The robot's chassis is a U-shaped tub of 2 mm steel, and its wheel housings bolt to the side walls. Design the piece that keeps those walls from tipping at an axle.

Measure from the top of the tub's floor. The inside faces of the walls are 270 mm apart, and the bends between floor and walls have an inside radius of 2 mm. Each housing has a 92 mm square flange, centred 48 mm up, over an 82 mm hole. Your piece stands upright across the tub, 46 mm from the axle's centre line, one on each side of it. The housing's nuts reach to 40.5 mm from that line.

A kerb drop with a side push gives 50 N m of tipping at each housing, shared by two pieces. It gets wet and muddy. We need 400 a year.

The wall wants support over the full height of the flange, which ends 94 mm above the floor, so the web is 95 mm high at both ends. It is a flat 2 mm blank of S235, laser cut, welded to floor and walls and powder coated with the tub. It needs no bend and no tool.

From a 15 mm wide top at each wall the edge falls at 45° to a waist 30 mm high, which runs across the middle 110 mm. The waist is the weakest section. Half of 50 N m on 2 × 30² / 6 = 300 mm³ gives 83 MPa, even without help from the floor, against a yield of 235 MPa.

The lower corners are cut off by 4 mm, so that the web sits down on the floor instead of riding on the tub's bends. At 2 mm thick, its near face is 45 mm from the axle line and clears the nuts by 4.5 mm.

CAD program (CadQuery, mm):

```python
"""Cross web, drawn lying flat: x runs across the tub from its middle, y up from the top of its floor, and z = 0 is the middle of the sheet."""

import cadquery as cq

THIN, THIN_BEND = 2, 2  # steel sheet of the chassis, inside radius
TUB_X = 137
WEB_H = 95
WEB_TOP = 15
WEB_WAIST = 30

x, corner = TUB_X - THIN, 2 * THIN_BEND
half = [(x - corner, 0), (x, corner), (x, WEB_H), (x - WEB_TOP, WEB_H), (x - WEB_TOP - WEB_H + WEB_WAIST, WEB_WAIST)]
web = (
    cq.Workplane("XY")
    .polyline(half + [(-u, v) for u, v in half[::-1]])
    .close()
    .extrude(THIN / 2, both=True)
)

result = web
```
